This piece joins a remote camera head to the jib it hangs from. Measure from the mouth of the head's housing, which closes against it.

Below the mouth the housing has an M56x1.5 thread 10 long, then a 53.6 mm neck down to a 58 mm shoulder at 17.5. A loose plastic cup with the wiring ends flush with the mouth, and has to be held down.

Above, the jib offers a flat plate with a 3/8-16 UNC screw and two 3 mm pins 15 apart, or four M6 screws on a 38 mm circle. A safety wire ends in an M6 eye, which must go in from the back.

Head and camera weigh 94 N and tip the joint by up to 12 N·m. Panning twists it by 1.5 N·m, briefly 3.3, in both directions, and it must not unscrew. Fitters close it by hand. The shop keeps a module 0.5 gear hob set up. Quantity: 150 a year.

A screwed cap gives access to the wiring and clamps the cup's rim with its flat roof. I turn it from 6061 bar.

The roof is 10 mm thick. That gives the 3/8-16 thread about one diameter of engagement, and leaves 2 mm above and below the M6 hole for the safety eye, which enters from the side. The pin holes are 3.1 mm wide and 5 deep. The jib's threads go right through, so its screws must not enter more than 10 mm.

The skirt reaches 17 mm down and stops 0.5 short of the housing's shoulder, so the roof closes first. Pan torque could work the thread loose, so a radial M4 set screw near the rim bears on the housing's neck.

The outside is 69 mm across with 136 ribs for the hand. They are cut with the module 0.5 hob, which saves a knurling tool.

The model, in build123d:

```python
"""Pan cap. z = 0 is the skirt's lower rim; the housing's mouth lies at z = 17, and the jib above."""

import math
from build123d import *

PITCH = {2: 0.4, 2.5: 0.45, 3: 0.5, 4: 0.7, 5: 0.8, 6: 1, 8: 1.25}
TAP_DRILL = {2: 1.6, 2.5: 2.05, 3: 2.5, 4: 3.3, 5: 4.2, 6: 5, 8: 6.8}
POINT = 140  # drill point
EDGE = 0.5
MODULE = 0.5
PRESSURE_ANGLE = 20
BACKLASH = 0.03
CAP_RIBS, CAP_H, CAP_DEEP = 136, 27, 17
CAP_D = MODULE * (CAP_RIBS + 2)
CAP_THREAD = 56
CAP_PITCH = 1.5
CAP_THREAD_L = 10
CAP_LOCK_Z = 3.5
JIB_THREAD = 25.4 * 3 / 8
JIB_PIN, JIB_PIN_PITCH, JIB_PIN_DEEP = 3.1, 15, 5  # ARRI locating holes for 3 mm pins
JIB_PCD, TETHER_THREAD = 38, 10  # four M6 for a jib plate without pins, and one at the back for the eye of a safety wire
DOWN = Align.CENTER, Align.CENTER, Align.MAX


def at(origin, z=(0, 0, 1), x=None):
    """A place whose z points out of the face that it lies on."""
    return Location(Plane(origin, x_dir=x, z_dir=z))


def polar(radius, angle, z=0):
    return Vector(radius * math.cos(math.radians(angle)), radius * math.sin(math.radians(angle)), z)


def radial(radius, angle, z):
    return at(polar(radius, angle, z), polar(1, angle), polar(1, angle + 90))


def circle_of(pcd, count, z, start=0, way=1):
    return [at(polar(pcd / 2, start + 360 * k / count, z), (0, 0, way)) for k in range(count)]


def pilot_depth(d, thread):
    return thread + 2 * PITCH[d]


def point_length(d):
    return d / 2 / math.tan(math.radians(POINT / 2))


def drill(places, d, depth, point=False):
    with Locations(*places):
        Cylinder(d / 2, depth, align=DOWN, mode=Mode.SUBTRACT)
        if point:
            with Locations((0, 0, -depth)):
                Cone(0, d / 2, point_length(d), align=DOWN, mode=Mode.SUBTRACT)


def tap(places, d, thread):
    """A blind tapped hole over its tapping drill."""
    drill(places, d, thread)
    drill(places, TAP_DRILL[d], pilot_depth(d, thread), point=True)


def broken(rows):
    """Rows of (diameter, z[, chamfer]) as points (radius, z); a chamfer on the first or last row is ignored."""
    points, out = [Vector(row[0] / 2, row[1]) for row in rows], []
    for k, row in enumerate(rows):
        if len(row) == 3 and 0 < k < len(rows) - 1:
            out += [points[k] + (points[j] - points[k]).normalized() * row[2] for j in (k - 1, k + 1)]
        else:
            out.append(points[k])
    return [(p.X, p.Y) for p in out]


def half_section(outside, inside=None):
    """The half section of a turned piece from its outside and its bore, each listed along z."""
    inside = inside or [(0, outside[0][1]), (0, outside[-1][1])]
    rows = outside + [row for row in inside[::-1] if row not in outside]
    with BuildSketch(Plane.XZ) as section:
        with BuildLine():
            Polyline(*broken([rows[-1], *rows, rows[0]])[1:-1], close=True)
        make_face()
    return section.sketch


def both(size):
    return -size / 2, size / 2


def tooth_gaps(teeth):
    """All gaps of an involute spur gear; a tooth stands on +x."""
    pitch_r, angle = MODULE * teeth / 2, math.radians(PRESSURE_ANGLE)
    involute = lambda a: math.tan(a) - a
    half = lambda r: math.degrees((math.pi * MODULE / 2 + BACKLASH) / 2 / pitch_r - involute(angle) + involute(math.acos(pitch_r * math.cos(angle) / r)))
    radii = pitch_r - 1.25 * MODULE, pitch_r, pitch_r + 1.2 * MODULE
    left, right = ([polar(r, side * half(r)) for r in radii] for side in (1, -1))
    with BuildSketch() as gap:
        with BuildLine():
            ThreePointArc(*left)
            Line(left[-1], right[-1])
            ThreePointArc(*right[::-1])
            Line(right[0], left[0])
        make_face()
    return Sketch([gap.sketch.face().rotate(Axis.Z, (k + 0.5) * 360 / teeth) for k in range(teeth)])


CAP_ROOM = CAP_THREAD + 0.6
CAP_THREAD_Z = CAP_DEEP - CAP_THREAD_L, CAP_DEEP - 2 * CAP_PITCH
CAP_OUTSIDE = [(CAP_D, 0, 1.5), (CAP_D, CAP_H, 1.5)]
CAP_INSIDE = [
    (CAP_ROOM, 0, EDGE), (CAP_ROOM, CAP_THREAD_Z[0]), (CAP_THREAD, CAP_THREAD_Z[0]), (CAP_THREAD, CAP_THREAD_Z[1]),
    (CAP_ROOM, CAP_THREAD_Z[1]), (CAP_ROOM, CAP_DEEP), (JIB_THREAD, CAP_DEEP), (JIB_THREAD, CAP_H)]
CAP_LOCK = [radial(CAP_D / 2, 90, CAP_LOCK_Z)]
CAP_PINS = [at((x, 0, CAP_H)) for x in both(JIB_PIN_PITCH)]
CAP_TAPS = circle_of(JIB_PCD, 4, CAP_H, 45)
CAP_TETHER = [radial(CAP_D / 2, 90, (CAP_DEEP + CAP_H) / 2)]

with BuildPart() as cap:
    revolve(half_section(CAP_OUTSIDE, CAP_INSIDE), Axis.Z)
    drill(CAP_LOCK, 4, 7)  # lock screw
    drill(CAP_PINS, JIB_PIN, JIB_PIN_DEEP, point=True)
    drill(CAP_TAPS, 6, CAP_H - CAP_DEEP)
    tap(CAP_TETHER, 6, TETHER_THREAD)
    extrude(tooth_gaps(CAP_RIBS), amount=CAP_H, dir=(0, 0, 1), mode=Mode.SUBTRACT)  # grip ribs

result = cap.part
```
